Three jaws, 120° apart, grip steel shafts of 4 to 8 mm in a small air chuck. Positions run forward from the room's rear wall, in mm.

- Each jaw slides radially between this wall and a flat face at 14, in a guide 4.1 wide that reaches out to radius 21.
- In front, a 21 mm bore runs from 14 to 45, chamfered 1.5 at its rear edge and 0.5 at its front edge. In it moves a closing sleeve with a 14 mm throat and slots 4.1 wide and down to radius 5.1, open from behind up to 33.5.
- The sleeve's inner cone, slope 0.4, widens from 14 diameter at 36 to 20 at 43.5. It moves forward 7 and pushes each jaw with up to 59 N.
- A 3 mm pin in the sleeve crosses each jaw at radius 11, at 3.5, to open it.
- A fixed stop stands in the throat from 20.5 to 45, with slots 4.4 wide and down to radius 3 for the jaws. From 24.5 forward it is bored out to 8.5 mm for the shaft, and the slots open into this bore.
- The shaft enters from the front to 27 and is held up to 50. It must not shift lengthwise or be dented.
- Fifteen jaws a year.

To keep the shaft from shifting, the foot takes the sleeve's forward push. It is 13.95 mm long between faces 14 mm apart, so the jaw moves only radially.

The pad is 21 mm long and stands 4.3 mm from the axis when open. The opening pin has 0.1 mm of play on each side, which leaves the pad up to 0.1 / cos 21.8° = 0.11 mm further in. The foot, 11 mm high, has 0.05 mm of play between its faces, so the jaw can also tip: the pad's front end, 46 mm ahead of the pin, sinks by up to 0.05 / 11 x 46 = 0.21 mm more. An upper jaw can thus hang 0.02 mm into the way of an 8 mm shaft, which lifts it by the pad's 0.5 mm chamfer as it enters. The full stroke brings it in by 2.8 mm, to 1.5 mm. The sloping back lies above the pad, so the push goes straight through to the shaft. At an expected 70 N, spread evenly, the contact stress on a 4 mm shaft is 0.418 x √(70 x 210,000 / (21 x 2)) = 250 MPa, too little to dent steel.

A slanted slot, 3.2 mm wide, follows the pin with some play. The pin therefore only opens the jaw, and the cone closes it.

The profile is milled from O1 gauge plate, 5 mm thick, thinned to 4.3 mm and hardened. Then the flat faces are ground, which brings the jaw to 4 mm thick. Last, three jaws stand on an arbor and their backs are ground as one cone, so that they centre together; they stay a set.

CAD program (CadQuery, mm):

```python
"""Jaw, drawn open. x runs forward along the spindle, from 23 mm behind the room's rear wall (ROOM_X); y outward from the axis. The plunger is the closing sleeve. The jaw's foot stands between the rear wall and the flat face in front of it (NOSE_X), so that the work isn't drawn along as it closes. The three are ground as a set, pad and back."""

from math import atan2, degrees, sqrt
import cadquery as cq

LEAD_IN = 0.5
SPIGOT_L = 4
PISTON_T = 7
CHUCK_STROKE = 7
CHUCK_WALL = 5
BORE_L = SPIGOT_L + CHUCK_STROKE + PISTON_T
ROOM_X = BORE_L + CHUCK_WALL
NOSE_X = 37
PAD_R = 4.3
TAPER = 0.4
PAD_X = 52
FINGER_X = 73
JAW_STROKE = TAPER * CHUCK_STROKE
JAW_T = 4
JAW_FOOT = (8, 19)
JAW_PLAY = 0.05
FINGER = (6, 10.1)
NECK_R = 6.6
CREST_R = 11.5
PLUNGER_X = (23.5, 66.5)
THROAT_D = 14
MOUTH_D = 20
SLOT_END = 56.5
LUG_T = 6
PIN_R = 11

CONE_X = PLUNGER_X[1] - (MOUTH_D - THROAT_D) / 2 / TAPER
CROSS_PIN_X = PLUNGER_X[0] + LUG_T / 2


def cone_r(x):
    """The radius of the open plunger's cone, and the height of the open jaw's back."""
    return THROAT_D / 2 + TAPER * (x - CONE_X)


WEDGE, CREST_X, RAMP_X, JAW_STOCK = degrees(atan2(TAPER, 1)), CONE_X + (CREST_R - THROAT_D / 2) / TAPER, CONE_X + 2, 0.15
JAW_BACK = [(cone_r(x) - JAW_STROKE, x) for x in (CONE_X + 0.5, CREST_X + 0.5)]
ground = True

rear, front = ROOM_X + JAW_PLAY / 2, NOSE_X - JAW_PLAY / 2
roots = [(NOSE_X + 0.3, JAW_FOOT[0]), (PAD_X - 1.7, FINGER[0]), (CONE_X + 0.3, NECK_R), (SLOT_END - 2.5, NECK_R), (front, FINGER[1])]
profile = [
    (rear, JAW_FOOT[0]), roots[0], (NOSE_X + 3, FINGER[0]), roots[1], (PAD_X, PAD_R),
    (FINGER_X - LEAD_IN, PAD_R), (FINGER_X, PAD_R + LEAD_IN), (FINGER_X, CREST_R - 2), (FINGER_X - 2, CREST_R),
    (CREST_X - JAW_STOCK / TAPER, CREST_R), (RAMP_X, cone_r(RAMP_X) + JAW_STOCK), roots[2], roots[3],
    (SLOT_END - 6, FINGER[1]), roots[4], (front, JAW_FOOT[1]), (rear, JAW_FOOT[1]),
]
jaw = (
    cq.Workplane("XY")
    .polyline(profile)
    .close()
    .extrude(JAW_T / 2, both=True)
    .edges("|Z")
    .filter(lambda e: any((e.Center() - cq.Vector(x, y, 0)).Length < 0.01 for x, y in roots))
    .fillet(1.6)
)
pin_slot = (
    cq.Workplane("XY")
    .center(CROSS_PIN_X + CHUCK_STROKE / 2, PIN_R + JAW_STROKE / 2)
    .slot2D(sqrt(CHUCK_STROKE ** 2 + JAW_STROKE ** 2) + 0.4 + 3.2, 3.2, WEDGE)
    .extrude(JAW_T, both=True)
)
jaw = jaw.cut(pin_slot)
if ground:
    wheel = (
        cq.Workplane("XY", origin=(0, JAW_STROKE, 0))
        .polyline([(x, r) for r, x in JAW_BACK] + [(x, CREST_R) for r, x in JAW_BACK[::-1]])
        .close()
        .revolve(360, (0, 0, 0), (1, 0, 0))
    )
    jaw = jaw.cut(wheel)

result = jaw
```
